This plate turns the work in a welding positioner: fixtures bolt to its front with M12 screws, and weld current leaves from its back. One design serves driven and free ends.

Datum: turning axis and back face. An insulating disc, 154 mm across with a 59.9 mm spigot 8 mm long, centres the plate. Twelve M12 cap screws on a 116 mm circle, the first at 15°, hold it. Each has an insulating washer 24 mm wide and 4 thick, with a 14.7 mm sleeve. No head may stand out of the front.

Two 30 mm brushes press on the back, their centres 126 mm from the axis. An 8 mm locating pin enters at 104 mm radius, straight above the axis. A 280 x 25 mm ledge lies across the front, 85 mm below the axis, with M12 screws at ±125.

Loads: 2.5 kN of weight, 1,000 N m rated and 2,500 N m peak. Quantity: 240 a year.

S235 plate, 25 mm thick, its outline laser cut, with threads and pin hole from one jig. The 60 mm bore and the 15 mm holes are machined: the disc's spigot has only 0.1 mm of play and the sleeves 0.3 mm, and a laser cut through 25 mm strays by some tenths. It is an octagon 330 wide and 400 high, so fixture screws get a long vertical spread without a full 400 mm disc.

Thickness follows from the sunk screws. A 4 mm washer and a 12 mm head need a 17 mm pocket, 26 mm wide; 8 mm remains, 7 after the back is milled. The holes are 15 mm to pass the sleeves. At peak torque each screw's joint carries 2,500 / 0.058 / 12 = 3.6 kN by friction.

The back is milled 1 mm deep over 286 mm, which gives the brushes a clean track. They sweep from about 111 to 141 mm radius. I keep every hole out of that ring: the pin hole ends at 108, the inner M12 threads lie at 88, and the ledge's threads start at 145. The fixture threads go right through.

The part in OpenSCAD (millimetres):

```openscad
// Faceplate.

$fn = 96;
eps = 0.01;

function polar(r, angle) = [r * cos(angle), r * sin(angle)];
function circle(d, count, first = 0) = [for (k = [0 : count - 1]) polar(d / 2, first + 360 * k / count)];
function corners(u, v) = [[u, v], [-u, v], [-u, -v], [u, -v]];

INSULATING_HOLE = 15;  // steel-faced washers with a sleeve, M12
OUT_HOLES = circle(116, 12, 15);
STATION_ZERO = 104;
STATION_ZERO_PIN = 8;
FACEPLATE = [[165, 80], [110, 200]];
FACEPLATE_THICK = 25;
FACEPLATE_BORE = 60;
FACEPLATE_POCKET = [26, 17];
BRUSH_TRACK = [286, 1];
LEDGE = [280, 25, 70];
LEDGE_Z = -85;
LEDGE_SCREWS = [[125, 0], [-125, 0]];
FIXTURE_SCREW = 12;
FIXTURE_HOLES = concat(
    corners(80, 172),
    [[0, 172], [0, -172]],
    [for (p = circle(176, 8, 22.5)) if (p[1] > LEDGE_Z + LEDGE[1]) p]
);

function shifted(points, by) = [for (p = points) p + by];

module bore(d, start, end, at = [[0, 0]]) {
    for (p = at)
        translate([p[0], p[1], start])
            cylinder(d = d, h = end - start);
}

// A fitting bore with a lead-in chamfer.
module seat(d, start, end, lead = 0.5) {
    bore(d, start - eps, end);
    translate([0, 0, start - eps])
        cylinder(r1 = d / 2 + lead + eps, r2 = d / 2, h = lead + eps);
}

t = FACEPLATE_THICK;
a = corners(FACEPLATE[0][0], FACEPLATE[0][1]);
b = corners(FACEPLATE[1][0], FACEPLATE[1][1]);

difference() {
    linear_extrude(t)
        polygon([a[0], b[0], b[1], a[1], a[2], b[2], b[3], a[3]]);
    bore(BRUSH_TRACK[0], -eps, BRUSH_TRACK[1], $fn = 360);
    seat(FACEPLATE_BORE, BRUSH_TRACK[1], t + eps);
    bore(INSULATING_HOLE, -eps, t + eps, OUT_HOLES);
    bore(FACEPLATE_POCKET[0], t - FACEPLATE_POCKET[1], t + eps, OUT_HOLES);
    bore(STATION_ZERO_PIN, -eps, t + eps, [[0, STATION_ZERO]]);
    bore(FIXTURE_SCREW, -eps, t + eps, concat(FIXTURE_HOLES, shifted(LEDGE_SCREWS, [0, LEDGE_Z])));
}
```
